Design the main body of a lifting fork for a 100 kg driverless pallet truck. It travels 60 mm, up and down over a fixed leg.

- Leg: 160 mm wide, its top 74 mm above the floor, ending 573 mm ahead of the fork's mounting plate. Leg and fork can each be 3 mm out after welding.
- Lowered, the fork's top must be at 82 mm, on rubber stops 5 mm high that stand on the leg.
- No gap for fingers may open between fork and leg at any height.
- Pallet: two openings, 92 mm high, from 55 to 369 mm either side of its middle. The forks are centred at 193 mm.
- A closed nose with sensors continues it at the front; the mounting plate stands at its rear end.
- Worst load: 1.0 kN, 331 mm ahead of the mounting plate.
- Sensor leads run along its underside. Hands and shoes meet its edges.
- 400 a year.

The fork has to wrap round the leg, so it is a channel open below, laser-cut and folded from 3 mm S355. The 82 mm height is used up by the leg's 74, the stop's 5 and the sheet's 3, so the top cannot be thicker.

Inside it is 174 mm wide, which gives 7 mm on each side of the leg for 6 mm of weld error. Outside it is 180 mm, and passes the pallet's runners with 48 mm on the inner side.

Its depth comes from the stroke. Raised, the top is at 142 mm. With sides 70 mm deep, the lower edges stop at 72 mm, still 2 mm below the leg's top.

Those sides also make it strong: 1.0 kN × 331 mm over 8,080 mm³ is 41 MPa. Expect more locally at the heel weld.

The body is 580 mm long and ends 7 mm beyond the leg. Its lower edges are broken by 0.3 mm.

The part in build123d (millimetres):

```python
"""Fork, drawn raised.

x runs forward, with the mounting plate's front face at x = 4; y = 0 is the fork's middle, z = 0 the floor.
"""

import math
from build123d import *

EDGE_BREAK = 0.3  # brushed onto the cut edges of large sheets that a hand or a lead meets
FRAME_T = 3
FRAME_BEND = 3
LUG_T = 8
FORK_W = 180
FORK_H = 70
FORK_Z = 142
FORK_LOW = FORK_Z - FORK_H
FORK_END_X = 584
POST_X = -50
POST_D = 40
BULKHEAD_X = POST_X - POST_D / 2
MAST_T = 19
SHIM_T = 1
MAST_X = BULKHEAD_X + SHIM_T
RAIL_H = 28
RAIL_X = MAST_X + MAST_T
CARRIAGE_X = RAIL_X + RAIL_H
CARRIAGE_T = 18
FACE_X = CARRIAGE_X + CARRIAGE_T
HEEL_X = FACE_X + LUG_T


def both_sides(half):
    """An outline in y and z that is symmetric about y = 0."""
    return half + [(-y, z) for y, z in half[::-1]]


def folded(corners, t, r):
    """The section of a folded sheet: one face runs through corners, the other lies t to its left; r is the inside radius."""
    face = [Vector(*c) for c in corners]
    left = [(b - a).normalized().rotate(Axis.Z, 90) for a, b in zip(face, face[1:])]
    back = [p + (m + n) * (t / (1 + m.dot(n))) for p, m, n in zip(face, left[:1] + left, left + left[-1:])]
    with BuildSketch() as section:
        Polygon(*face, *back[::-1], align=None)
        for p, q, m, n in zip(face[1:], back[1:], left, left[1:]):
            inner, outer = (q, p) if m.cross(n).Z > 0 else (p, q)
            fillet(section.vertices().sort_by_distance(inner)[0], r)
            fillet(section.vertices().sort_by_distance(outer)[0], r + t)
    return section.sketch


def cut_edges(sheet, t):
    """Where both faces of a sheet t thick meet its rim and cut-outs; round holes are left out."""
    normals = {}
    for face in sheet.faces():
        for edge in face.edges():
            across = edge.geom_type == GeomType.LINE and math.isclose(edge.length, t, rel_tol=0.02)
            if not (across or edge.is_closed):
                normals.setdefault(edge, []).append(face.normal_at(edge @ 0.5))
    return ShapeList(edge for edge, (a, b) in normals.items() if a.get_angle(b) > 45)


brushed = True

with BuildPart() as fork:
    with BuildSketch(Plane.YZ.offset(HEEL_X)):
        add(folded(both_sides([(FORK_W / 2, FORK_LOW), (FORK_W / 2, FORK_Z)]), FRAME_T, FRAME_BEND))
    extrude(amount=FORK_END_X - HEEL_X)
    if brushed:  # both ends are welded
        chamfer(cut_edges(fork.part, FRAME_T).group_by(Axis.Z)[0], EDGE_BREAK)

result = fork.part
```
